The lower end of a lamp's wooden leg wants reinforcing. A smaller leg slides in a channel there, 25 mm wide and 23 mm deep, open to the inner face and the end. That leaves 10 mm side walls and an 8 mm outer web. When someone leans on the lamp, the sliding leg presses outward on the web at the very end with about 200 N.

The leg is ash, 45 mm wide and 31 mm deep, lacquered, with 1.5 mm edge radii. Measured up from its end, a clamp on the outer face comes down to 90 mm. Keep the inner face clear, since another fitting sits there. Its 3 mm screws run 19 mm deep into the middle of both side walls, 7 and 32 mm up.

The part is visible, used indoors and needed 60,000 times a year.

Wood is weak across the grain, and this load tries to split the web from the side walls. I back all three with a U of 1.2 mm DC01 steel round the outer face and sides. It ends flush with the inner face, which stays clear.

The inside width is 45.2 mm, to leave room for lacquer and powder coat. The inside bend radius of 0.8 mm is smaller than the leg's 1.5 mm edges, so the corners don't foul.

Two countersunk 3 x 10 mm wood screws hold each side. Through the sheet they go less than 9 mm into a 10 mm wall, so their points stay out of the channel. They sit 12 and 37 mm up, 5 mm above the screws that cross them, which leaves 2 mm between the shanks. A height of 44 mm puts 7 mm of sheet above the upper screws.

A progressive die blanks, countersinks and bends it.

The part in OpenSCAD (millimetres):

```openscad
// Collar.

$fn = 96;

LEG_W = 45;
LEG_D = 31;
LEG_FACE = 7; // x of the leg's outer face
SCREW_HEAD = 6;
SCREW_HOLE = 4.4;
SHEET = 1.2;
BEND_R = 0.8;
BAND_W = LEG_W + 0.2; // inside width, with room for powder and lacquer
PLATE_SCREWS_UP = [7, 32];
COLLAR_H = 44;
COLLAR_SCREW_IN = 9.5;
SCREW_STAGGER = 5; // the collar's screws cross those of the fitting on the inner face so much higher
LEG_BACK = LEG_FACE - LEG_D;
SIDE = BAND_W / 2 + SHEET; // from the middle to the collar's outside
COLLAR_SCREWS = [for (s = PLATE_SCREWS_UP) [LEG_BACK + COLLAR_SCREW_IN, s + SCREW_STAGGER]];
eps = 0.01;

// Rectangle from x = 0 to depth, with its two front corners rounded.
module outline(depth, width, r) {
    hull() {
        translate([0, -width / 2]) square([depth - r, width]);
        for (s = [-1, 1])
            translate([depth - r, s * (width / 2 - r)]) circle(r);
    }
}

module band() {
    translate([LEG_BACK, 0, 0])
        linear_extrude(COLLAR_H)
            difference() {
                outline(LEG_D + SHEET, 2 * SIDE, BEND_R + SHEET);
                translate([-eps, 0]) outline(LEG_D + eps, BAND_W, BEND_R);
            }
}

// Goes down from z = 0 through the sheet, with a 90 degree countersink.
module csk_hole() {
    translate([0, 0, -SHEET - eps])
        cylinder(h = SHEET + 2 * eps, d = SCREW_HOLE);
    translate([0, 0, -SCREW_HEAD / 2])
        cylinder(h = SCREW_HEAD / 2 + eps, r1 = 0, r2 = SCREW_HEAD / 2 + eps);
}

difference() {
    band();

    // Screw holes in both sides, countersunk from outside.
    for (m = [0, 1], p = COLLAR_SCREWS)
        mirror([0, m, 0])
            translate([p[0], -SIDE, p[1]])
                rotate([90, 0, 0])
                    csk_hole();
}
```
